Service staff must be able to read a servo motor's type, rating and serial number for its whole life. The label goes on a flat, painted aluminium side face, 82 mm long and 52 mm wide, which gets warm, oily and splashed. On that face's centreline, 18 mm from the rear end, a 3 mm pin sits flush in a hole through the wall, and the label should cover it. One is needed for each of 8,000 motors a year.

Polyester film resists oil and heat better than paper, and it comes printed and self-adhesive. A steel-rule die cuts it; such a die is cheap, and the outline needs no closer tool.

At 60 by 25 mm the label leaves 11 mm of face at each end and 13.5 mm along each side, so it needs no careful placing. Centred on the face, it runs from 11 to 71 mm from the rear end and covers the pin at 18 mm with 5.5 mm of film beyond the hole's edge. That closes the hole to splash water.

The corners are rounded to 2 mm, because a sharp corner is where a label starts to peel. The film is 0.1 mm thick and adds almost nothing to the motor's width.

CAD program (build123d, mm):

```python
"""Rating label."""

from build123d import *

LABEL_L = 60
LABEL_W = 25
LABEL_T = 0.1
LABEL_R = 2

with BuildPart() as label:
    with BuildSketch():
        RectangleRounded(LABEL_L, LABEL_W, LABEL_R)
    extrude(amount=LABEL_T)

result = label.part
```
